A folding guide in a walking toy has a short link that swings 20 times a second between two fabric hinges. You design the stiff facing that is bonded to each side of the link's 0.1 mm fabric.

Take the lower hinge line as zero height, and measure across from the toy's middle plane. The upper hinge line is parallel, 7 mm higher. Each hinge needs 0.4 mm of bare fabric on either side of its line. The panel above the link spans 8.5 to 22.3 mm across; the one below reaches from 1.5 to 25.8 mm.

That lower panel carries an eight-sided boss, 5.2 mm across flats, centred 20.5 mm across and 1.5 mm below the hinge line. It therefore stands 1.1 mm into our link's area and must fold freely. The upper hinge folds to 68°. A rod at the boss pushes with 1.3 N at most. 400,000 a year.

The facing only has to stay flat between its hinges. At 1.3 N strength decides nothing, so it is 0.25 mm PET, like any stiff film that a steel-rule die cuts cleanly. Two of them on the fabric make a 0.6 mm link.

The edges lie at 0.4 and 6.6 mm, which leaves the bare fabric asked for and puts the true hinge lines 7 mm apart. Die-cutting both edges in one stroke fixes that length, which the guide's motion depends on.

Across, the link runs from 5.5 to 25.8 mm at the bottom, so a strip of hinge remains outboard of the boss as well as a long one inboard. Round the boss the lower edge steps up to 2.3 mm, 1.2 mm clear of it when flat. The outer edge then slopes in to 23.2 mm toward the narrower panel above.

The model, in build123d:

```python
"""Upper link skin."""

from functools import cache
from build123d import *

SKIN = 0.25
HALF_GAP = 0.4  # bare fabric on each side of a hinge line
UPPER_LINK = 7
GUIDE_OUT = 25.8
UPPER_IN = 5.5
TIE_X = 20.5
KNEE_BOSS = 3.5


def polygon(points):
    """A face through the points, whichever way round they run."""
    area = sum(a[0] * b[1] - b[0] * a[1] for a, b in zip(points, points[1:] + points[:1]))
    with BuildSketch() as outline:
        Polygon(*(points if area > 0 else points[::-1]), align=None)
    return outline.sketch


def flat(plane, sketch, thick):
    """Adds a flat of sheet about the plane to the part being built."""
    extrude(plane.offset(-thick / 2) * sketch, thick, dir=plane.z_dir)


@cache
def upper_link_outline():
    top = UPPER_LINK - HALF_GAP
    return polygon([(UPPER_IN, HALF_GAP), (TIE_X - KNEE_BOSS, HALF_GAP), (TIE_X - 1.8, 2.3), (TIE_X + 1.6, 2.3), (TIE_X + KNEE_BOSS, HALF_GAP),
                    (GUIDE_OUT, HALF_GAP), (GUIDE_OUT, 1.5), (23.8, 3.6), (23.2, top), (UPPER_IN, top)])


sketch = upper_link_outline()
thick = SKIN

with BuildPart() as piece:
    flat(Plane.XY, sketch, thick)

result = piece.part
```
